- Rear left corner post of the drawer case under a floor-standing linen press; 60 a year.
- Datum: the post's outer corner at the floor. The case top is 755 mm up; the outer faces of back and side are flush with the post.
- Back and side boards end 48 from that corner. Their tenons are 8 thick, 10 to 18 from the outer face, edges rounded 3; the back's are 24 long, the side's 34. Heights: 489 to 647.5 (plus 1.5 above for swelling) and 659 to 745.
- Dowels, 8 x 40, enter from outside through the tenons: back, 12 from the shoulder at 521 and 682 high; side, 20 from it at 501 and 702.
- Three drawer strips enter 9.5 from the front, between 23 and 48 from the side's outer face, edges rounded 3. Undersides: 473 and 589 (16 thick), 705 (12 thick).
- Load: 160 N down, 19 N sideways at the foot.

The boards fix a 48 mm square post in the case, so the real question is fitting all the joints inside it. The side mortises are 34.5 mm deep and the back ones 24.5, which stops the back ones 5.4 mm short of the side ones. The peg holes cross at different heights and miss each other.

It is mahogany, sawn from moulded stock, drilled in a jig, then tapered and mortised on its two inner faces. Mortise corners keep a 3 mm radius for the cutter, matching the tenons. Joints get 0.2 mm for glue and 0.5 mm at the end.

Below 439 mm, clear of the lowest strip, the inner faces taper to a 44 mm foot; the outer faces stay straight. Strength is no issue: 19 N × 473 mm over 12,900 mm³, at the lowest housing, is 0.7 MPa. A 1.5 mm bevel round the foot saves the edge from splintering when the press is dragged.

The model, in FreeCAD:

```python
"""Rear left leg."""

import FreeCAD as App
import Part
from FreeCAD import Vector

BED_TOP, BED_T = 775, 20
LEG, FOOT, FOOT_BEVEL = 48, 44, 1.5  # the inner faces taper below the case
EDGE_R = 2
RAIL_H, MID_RAIL_H, OPENING_H = 50, 16, 100
UPPER_BOARD_H, SEAM = 106, 1.5  # each side is two boards with a seam between them
SHIPLAP = 10  # the two boards of a side or the back overlap dry, so that each can swell
BOARD_T, RAIL_T = 18, 38
CASE_TOP = BED_TOP - BED_T
UPPER_SILL = CASE_TOP - RAIL_H - OPENING_H
LOWER_SILL = UPPER_SILL - MID_RAIL_H - OPENING_H
SILLS = (UPPER_SILL, LOWER_SILL)
TAPER_TOP = LOWER_SILL - RAIL_H
LOWER_BOARD_H = CASE_TOP - UPPER_BOARD_H - SEAM + SHIPLAP - LOWER_SILL
UPPER_BOARD_Z, LOWER_BOARD_Z = CASE_TOP - UPPER_BOARD_H / 2, LOWER_SILL + LOWER_BOARD_H / 2
FIT, END_PLAY = 0.2, 0.5  # room for glue across a joint and behind its end
SHOULDER = 10
TENON_L = 24
LONG_TENON = 34
BOARD_TENON = BOARD_T - SHOULDER
MORTISE_R = 3  # tenons are rounded to fill their mortises, and bear on their edges
PEG_IN, LOW_PEG_Z = 20, LOWER_SILL + 12  # a peg's distance from the shoulder, and the height of the sides' lower pegs
BACK_PEG_IN, BACK_PEG_SHIFT = 12, 20  # the back's pegs pass clear of the sides'
RUNNER_SEAT = 25
RUNNER_IN = LEG - RAIL_T
KICKER_T, KICKER_Z = 12, CASE_TOP - RAIL_H
DOWEL_D, DOWEL_L = 8, 40
UPPER_SIDE = dict(thick=BOARD_T, wide=UPPER_BOARD_H, z=UPPER_BOARD_Z, tenon_t=BOARD_TENON, tenon_l=LONG_TENON,
                  below=SHOULDER, above=SHOULDER, room=0, peg=(PEG_IN, UPPER_BOARD_Z))
LOWER_SIDE = dict(UPPER_SIDE, wide=LOWER_BOARD_H, z=LOWER_BOARD_Z, below=0, room=SEAM, peg=(PEG_IN, LOW_PEG_Z))
UPPER_BACK = dict(UPPER_SIDE, tenon_l=TENON_L, peg=(BACK_PEG_IN, UPPER_BOARD_Z - BACK_PEG_SHIFT))
LOWER_BACK = dict(LOWER_SIDE, tenon_l=TENON_L, peg=(BACK_PEG_IN, LOW_PEG_Z + BACK_PEG_SHIFT))
SIDE_BOARDS = (UPPER_SIDE, LOWER_SIDE)
BACK_BOARDS = (UPPER_BACK, LOWER_BACK)


def tenon(board):
    """How far the tenon's middle lies behind and above the board's, and its thickness and height."""
    return (SHOULDER + (board["tenon_t"] - board["thick"]) / 2, (board["below"] - board["above"]) / 2,
            board["tenon_t"], board["wide"] - board["below"] - board["above"])


def mortises(boards):
    """In a leg: rows of (middle from the outer face, middle above the floor, width, height, depth)"""
    return [(board["thick"] / 2 + y, board["z"] + z + board["room"] / 2,
             thick + FIT, high + FIT + board["room"], board["tenon_l"] + END_PLAY)
            for board in boards for y, z, thick, high in [tenon(board)]]


def peg_places(boards):
    """In a leg: rows of (from the outer edge, above the floor)."""
    return [(LEG - board["peg"][0], board["peg"][1]) for board in boards]


TRACKS = [*[(sill - MID_RAIL_H, MID_RAIL_H) for sill in SILLS], (KICKER_Z, KICKER_T)]  # underside and thickness
TRACK_HOUSINGS = [(LEG + MORTISE_R - RUNNER_SEAT / 2, z + (thick + FIT) / 2, RUNNER_SEAT + 2 * MORTISE_R, thick + FIT, RUNNER_IN)
                  for z, thick in TRACKS]


def rounded(wide, high, radius):
    """A centred rectangle with rounded corners."""
    x, y = wide / 2 - radius, high / 2 - radius
    arcs = [Part.makeCircle(radius, Vector(cx, cy, 0), Vector(0, 0, 1), start, start + 90)
            for cx, cy, start in ((x, y, 0), (-x, y, 90), (-x, -y, 180), (x, -y, 270))]
    edges = []
    for i, arc in enumerate(arcs):
        edges += [Part.makeLine(arcs[i - 1].Vertexes[-1].Point, arc.Vertexes[0].Point), arc]
    return Part.Wire(edges)


def leg(boards):
    """The outer corner stands on the Z axis; back boards enter from +X, side boards and tracks from +Y.

    The left post is its mirror image, with the back boards entering from -X.
    """
    sections = [rounded(size, size, EDGE_R).translated(Vector(size / 2, size / 2, z))
                for z, size in ((0, FOOT), (TAPER_TOP, LEG), (CASE_TOP, LEG))]
    # the outer faces run flat from the foot to the top
    unify = Part.ShapeUpgrade.UnifySameDomain(Part.makeLoft(sections, True, True))
    unify.build()
    post = unify.shape()
    sole = min(post.Faces, key=lambda face: face.CenterOfMass.z)
    post = post.makeChamfer(FOOT_BEVEL, sole.Edges)

    for y, z, wide, high, deep in mortises(boards):
        pocket = Part.Face(rounded(wide, high, MORTISE_R)).extrude(Vector(0, 0, -deep))
        pocket.Placement = App.Placement(Vector(LEG, y, z), App.Rotation(Vector(1, 1, 1), 120))
        post = post.cut(pocket)
    for x, z, wide, high, deep in mortises(SIDE_BOARDS) + TRACK_HOUSINGS:
        pocket = Part.Face(rounded(wide, high, MORTISE_R)).extrude(Vector(0, 0, deep))
        pocket.Placement = App.Placement(Vector(x, LEG, z), App.Rotation(Vector(1, 0, 0), 90))
        post = post.cut(pocket)

    for x, z in peg_places(boards):
        post = post.cut(Part.makeCylinder(DOWEL_D / 2, DOWEL_L + END_PLAY, Vector(x, 0, z), Vector(0, 1, 0)))
    for y, z in peg_places(SIDE_BOARDS):
        post = post.cut(Part.makeCylinder(DOWEL_D / 2, DOWEL_L + END_PLAY, Vector(0, y, z), Vector(1, 0, 0)))
    return post.removeSplitter()


result = leg(BACK_BOARDS).mirror(Vector(0, 0, 0), Vector(1, 0, 0))
Part.show(result)
```
